The picking head of a tabletop rover hangs from this part and rises with it. Datum: x from the lift rail, y aft, z up, with the lift at the top (mm).

- Rail carriage: 17 wide, face at y 192, M2 threads at x ±6, z 139.25 and 147.25.
- Gearmotor: 10 wide, 12 high, face at y 191.5, shaft aft at x -15.2, z 145; 4 mm pilot, M1.6 screws 4.5 above and below. Its gear mesh must not need setting.
- A steel plate 12 wide hangs below z 130, y 163 to 188; screws at x ±3.4, y 175.
- A jaw 12 wide swings on a 2 × 18 pin along x at y 167.5, z 125.
- A 3 × 2 magnet faces up at x 0, y 182, z 146; a fixed part lies 1.5 above.
- Three leads are tied at x -15, y 155, below z 130.
- Loads: 8 N upward at y 159, or 13 N aft at z 79, when the rover's wheels stall against an obstacle.
- Ten a year.

Carriage, motor and jaw pin must keep their places to each other, so one PA12 powder print holds all three. Printed holes come out small; the motor's pilot and the pin's lugs are then reamed from a jig that locates in the carriage slot.

That slot, when finished, is 17.1 mm wide and 1 mm deep, and sets the part square on the carriage. It leaves 0.05 mm a side, which a powder print, good to about ±0.2 mm, doesn't hold: so it is modelled and printed 16.8 mm wide, comes out at 17.0 mm at most, and is milled to 17.1 mm before the jig is set in it. The motor bolts to a 1.5 mm wall with a 4.05 mm pilot hole, and a sleeve 6 mm deep holds its gearbox. The gear's distance from the rail is thus fixed by the part.

A shelf 5 mm thick reaches forward over the plate. At its root 8 N × 30 mm = 240 N mm gives about 3 MPa in a section 17.6 mm wide. The aft push is worse: 13 N × 53.5 mm, or about 700 N mm, gives about 9.5 MPa, where PA12 bears over 40. A gusset joins it to the magnet's post.

Two lugs 12.6 mm apart grip the pin in 1.95 mm holes; the plate fits between them. A finger to the left ends in a tongue for the leads' tie.

CAD program (CadQuery, mm):

```python
"""Lift slide. A slot locates it on the carriage, and a socket the lift motor on it."""

import cadquery as cq

GAP = 0.3  # between each lug and the plate or jaw, and across the magnet's socket
MAGNET_D = 3
MAGNET_H = 2
M2_CLEAR, M16_CLEAR, PILOT_2 = 2.2, 1.8, 1.6
MODULE = 0.8
N20_W = 12
N20_H = 10
N20_BOSS = 4
N20_HOLES = 9
CARRIAGE_W = 17
CARRIAGE_L = 22.5
CARRIAGE_H = 8
CARRIAGE_HOLES = (8, 12)
SLOT_STOCK = 0.15  # left on each side of the carriage slot, to be milled off after printing
GROOVE, GROOVE_PLAY, MESH_PLAY, PILOT_PLAY, MOTOR_WALL = 0.5, 0.05, 0.1, 0.05, 1.5  # the centre distance is opened by MESH_PLAY
SLIDE_Y = 199.5
SLIDE_COLUMN = 9.5
COLUMN_ZS = (55, 156)
LEDGE_T = 1.5
LIFT_MOTOR_Z = 145
PINION_TEETH = 14
PINION_OUT = 3.4
PINION_HUB_L = 4.6
HEAD_Z, HEAD_X, SHELF_T, BASE_T, LUG_T, HEAD_SCREW_X, HEAD_SCREW_Y = 130, 6, 5, 3, 2.5, 3.4, 175
PLATE_Y = 163
PIN_Y = 167.5
PIN_Z = 125
PIN_D = 2
PIN_GRIP = 0.05
EYE_R = 3
SLEEVE_WALL = 1.3
TONGUE_W = 10
TONGUE_T = 2
TONGUE_L = 6.5
TONGUE_HEAD = 1.5
TIE_T = 1
ROLL_ZS = (130.5, 150.5)
HANG_X = -15
HANG_YS = (137, 155)
HOME_GAP = 1.5
LIFT_HOME_Y = 182
PINION_R = MODULE * PINION_TEETH / 2
LIFT_MOTOR = (-SLIDE_COLUMN - PINION_R - MESH_PLAY, SLIDE_Y - PINION_OUT - PINION_HUB_L, LIFT_MOTOR_Z)
LIFT_CARRIAGE_Z = COLUMN_ZS[1] - LEDGE_T - CARRIAGE_L / 2
LIFT_Y = SLIDE_Y + GROOVE - CARRIAGE_H
HOME_Z = ROLL_ZS[1] - MAGNET_H - 1 - HOME_GAP  # top of the magnet's post, HOME_GAP below the fixed part


def block(xs, ys, zs):
    """A rib, pad or pocket between three pairs of coordinates."""
    return cq.Workplane("XY", origin=(xs[0], ys[0], zs[0])).box(
        xs[1] - xs[0], ys[1] - ys[0], zs[1] - zs[0], centered=False
    )


def tongue():
    """Leads are tied down on it, and its wider head keeps the tie on."""
    ys, end, half = (HANG_YS[1], HANG_YS[1] + TONGUE_T), HEAD_Z - TONGUE_L, TONGUE_W / 2
    return (
        block((HANG_X - half, HANG_X + half), ys, (end, HEAD_Z))
        .union(block((HANG_X - half - TIE_T, HANG_X + half + TIE_T), ys, (end, end + TONGUE_HEAD)))
        .faces("<Z")
        .edges("|X")
        .fillet(0.6)
    )


outer, shelf, base = HEAD_X + GAP + LUG_T, (HEAD_Z, HEAD_Z + SHELF_T), LIFT_Y - BASE_T
(x, face, z), slot = LIFT_MOTOR, CARRIAGE_W / 2 + GROOVE_PLAY
w, h, lip = N20_H / 2 + 0.2, N20_W / 2 + 0.2, LIFT_MOTOR[1] + MOTOR_WALL

motor_holes = (
    cq.Workplane("XZ", origin=LIFT_MOTOR)
    .circle((N20_BOSS + PILOT_PLAY) / 2)
    .pushPoints([(0, N20_HOLES / 2), (0, -N20_HOLES / 2)])
    .circle(M16_CLEAR / 2)
    .extrude(-MOTOR_WALL)
)
slide = (
    block((x + w, slot + MOTOR_WALL), (base, lip), (HEAD_Z, z + h + MOTOR_WALL))
    .union(block((x - w - SLEEVE_WALL, -slot), (face - 6, lip), (z - h - MOTOR_WALL, z + h + MOTOR_WALL)))
    .cut(block((SLOT_STOCK - slot, slot - SLOT_STOCK), (LIFT_Y, lip), (HEAD_Z, z + 2 * h)))  # the carriage slot as printed
    .cut(block((x - w, x + w), (face - 6, face), (z - h, z + h)))
    .cut(motor_holes)
    .union(block((-outer, outer), (PLATE_Y, base), shelf))
)

# gusset, with the post for the home magnet
gusset = (
    cq.Workplane("YZ")
    .polyline([(PIN_Y, shelf[1]), (base, shelf[1]), (base, HOME_Z), (LIFT_HOME_Y, HOME_Z)])
    .close()
    .extrude(1, both=True)
)
post_top = cq.Workplane("XY", origin=(0, LIFT_HOME_Y, HOME_Z))
slide = (
    slide.union(gusset)
    .union(post_top.circle(MAGNET_D).extrude(shelf[1] - HOME_Z))
    .cut(post_top.circle((MAGNET_D + GAP) / 2).extrude(-MAGNET_H))
)

lug_r = EYE_R + 0.5
for s in (1, -1):  # lugs for the jaw's pin; they also locate the plate
    slide = slide.union(
        cq.Workplane("YZ", origin=(s * outer, 0, 0))
        .moveTo(PIN_Y - lug_r, HEAD_Z)
        .lineTo(PIN_Y - lug_r, PIN_Z)
        .threePointArc((PIN_Y, PIN_Z - lug_r), (PIN_Y + lug_r, PIN_Z))
        .lineTo(PIN_Y + lug_r, HEAD_Z)
        .close()
        .extrude(-s * LUG_T)
    )

# a finger to the tongue for the head's leads
finger = (
    cq.Workplane("XY", origin=(0, 0, HEAD_Z))
    .polyline([
        (HANG_X - TONGUE_W / 2, HANG_YS[1]),
        (HANG_X + TONGUE_W / 2, HANG_YS[1]),
        (2 - outer, PLATE_Y),
        (-outer, PLATE_Y + 4),
        (HANG_X - TONGUE_W / 2, HANG_YS[1] + 3),
    ])
    .close()
    .extrude(3)
)
slide = slide.union(finger).union(tongue())

pin_hole = (
    cq.Workplane("YZ", origin=(-outer, PIN_Y, PIN_Z))
    .circle((PIN_D - PIN_GRIP) / 2)
    .extrude(2 * outer)
)
head_screws = (
    cq.Workplane("XY", origin=(0, HEAD_SCREW_Y, HEAD_Z))
    .pushPoints([(HEAD_SCREW_X, 0), (-HEAD_SCREW_X, 0)])
    .circle(PILOT_2 / 2)
    .extrude(SHELF_T)
)
carriage_screws = (
    cq.Workplane("XZ", origin=(0, LIFT_Y, LIFT_CARRIAGE_Z))
    .rarray(CARRIAGE_HOLES[1], CARRIAGE_HOLES[0], 2, 2)
    .circle(M2_CLEAR / 2)
    .extrude(BASE_T)
)

result = slide.cut(pin_hole).cut(head_screws).cut(carriage_screws)
```
